- Cap that passes a fingertip's press through a front panel to a small switch.
- Datum: z = 0 at the panel's inner face, on the key's axis, z towards the finger.
- Panel: 2 mm thick, with a 7.4 mm round hole.
- Switch stem: 3.5 mm across, its top at z 1.5 at rest, stroke 0.3 mm. The switch returns the cap.
- Switch body: top at z -4.4.
- Next key: 11.5 mm away, centre to centre.
- The cap goes in from behind before the switch board is fitted, and must not fall out forwards.
- Indoor use, 10 to 35 °C.
- Four in each unit, 12,000 a year.

The cap is held only by the panel in front and the switch behind, so it needs no fastener. It is moulded in ABS.

The stem is 7 mm across, 0.2 mm a side less than the hole. A flange of 9.4 mm overlaps the hole by 1 mm all round and keeps the cap in. It leaves 2.1 mm to the next key's flange. At rest it lies 0.4 mm behind the panel, so the panel never preloads the switch.

The hollow ends at z 1.5, on top of the switch stem, and is about 4.3 mm wide so that a stem slightly off centre does not bind. It also keeps the side wall near 1.3 mm. The top stands 1.2 mm proud of the panel and is still 0.9 mm proud when pressed. Its edge has a 0.8 mm radius for the finger. The gate is on the flange, out of sight.

The part in FreeCAD (millimetres):

```python
"""Key. A cap over a tact switch; z = 0 is the bezel's inner face."""

import FreeCAD as App
import Part
from FreeCAD import Vector

KEY_D = 7
KEY_BACK = -1.4


def turned(profile):
    """A round body from its (radius, z) outline."""
    points = [Vector(x, 0, z) for x, z in profile]
    face = Part.Face(Part.makePolygon(points + points[:1]))
    return face.revolve(Vector(0, 0, 0), Vector(0, 0, 1), 360)


d = KEY_D

r = d / 2
button = turned([
    (0, 1.5),
    (r - 1.35, 1.5),
    (r - 1.3, KEY_BACK),
    (r + 1.2, KEY_BACK),
    (r + 1.2, KEY_BACK + 1),
    (r, KEY_BACK + 1),
    (r - 0.04, 3.2),
    (0, 3.2),
])
top = [e for e in button.Edges if e.CenterOfMass.z > 3.2 - 0.001]
button = button.makeFillet(0.8, top)

result = button
Part.show(result)
```
